- Two of these, one on each side of the screw, connect a jack's nut to the cross pin at the far end of its arms.
- Datum: the axis of that pin. The nut's centre is 50 mm from it.
- The pin is 21 mm in diameter with a flat 7.5 mm from its axis, on the side away from the nut. It must not turn in the link.
- The nut has a 20 mm round tenon with two flats 18 mm apart, parallel to the screw. It must not turn either.
- Sideways room: 5.3 mm between the nut's body and the arm wall, of which the tenon's head needs 1 mm.
- Above and below, the folded arms come within 17.7 mm of the screw line.
- Tension: 8.95 kN a link, with up to 18 Nm of screw torque shared by the pair.
- Damp, salty storage. 600,000 a year.

This is a flat tension strap with two keyed holes. I use 4 mm S355, which leaves 0.3 mm of the sideways room, and make it 34 mm high, at least 0.7 mm inside the folded arms on each edge.

The D-shaped hole fits the pin and its flat with 0.3 mm of play on the diameter. Beside it remain 12.7 mm of metal: 8.95 kN / (12.7 x 4) = 176 MPa, the highest net stress in the link. The pull comes on the flat, so the end behind it is kept 9.35 mm deep. At the other end the hole has two flats, 18.3 mm apart, which take the screw's torque from the nut.

Hole corners are rounded to 1 mm, and both ends of the strap are fully round. The piece is 87 mm long.

One stroke of a compound die pierces and blanks it, which keeps both holes true to each other. It is then tumbled and electrocoated.

The part in FreeCAD (millimetres):

```python
"""Nut link."""

import math

import FreeCAD as App
import Part
from FreeCAD import Vector

CORNER_R = 1  # of punched outlines
HOLE_PLAY = 0.3  # of pins in punched holes
LINK_PIN_D = 21
PIN_FLAT = 7.5
LINK_T, LINK_EAR = 4, 17
LINK_REACH, LINK_END = 50, 20  # to the middle of the nut, and past it
NUT_H = 18
TENON_D = 20


def line(a, b):
    return Part.LineSegment(a, b).toShape()


def arc(a, b, c):
    return Part.Arc(a, b, c).toShape()


def plate(edges):
    return Part.Face(Part.Wire(edges)).extrude(Vector(0, 0, LINK_T))


def round_corners(solid):
    upright = [e for e in solid.Edges if e.BoundBox.ZLength > LINK_T / 2]
    return solid.makeFillet(CORNER_R, upright)


def link_body():
    """A link about its D-shaped hole for the trunnion. The nut's hole has two flats, so neither can swivel."""
    pin_r = (LINK_PIN_D + HOLE_PLAY) / 2
    pin_x = -PIN_FLAT - HOLE_PLAY / 2
    pin_y = math.sqrt(pin_r**2 - pin_x**2)
    a = Vector(pin_x, -pin_y, 0)
    b = Vector(pin_x, pin_y, 0)
    pin_hole = round_corners(plate([arc(a, Vector(pin_r, 0, 0), b), line(b, a)]))

    nut_r = (TENON_D + HOLE_PLAY) / 2
    nut_y = (NUT_H + HOLE_PLAY) / 2
    nut_x = math.sqrt(nut_r**2 - nut_y**2)
    a = Vector(-nut_x, -nut_y, 0)
    b = Vector(nut_x, -nut_y, 0)
    c = Vector(nut_x, nut_y, 0)
    d = Vector(-nut_x, nut_y, 0)
    nut_hole = round_corners(
        plate([
            line(a, b),
            arc(b, Vector(nut_r, 0, 0), c),
            line(c, d),
            arc(d, Vector(-nut_r, 0, 0), a),
        ])
    )
    nut_hole.translate(Vector(LINK_REACH, 0, 0))

    end_x = LINK_REACH + LINK_END
    a = Vector(0, -LINK_EAR, 0)
    b = Vector(end_x - LINK_EAR, -LINK_EAR, 0)
    c = Vector(end_x - LINK_EAR, LINK_EAR, 0)
    d = Vector(0, LINK_EAR, 0)
    body = plate([
        line(a, b),
        arc(b, Vector(end_x, 0, 0), c),
        line(c, d),
        arc(d, Vector(-LINK_EAR, 0, 0), a),
    ])
    return body.cut(pin_hole).cut(nut_hole)


result = link_body()
Part.show(result)
```
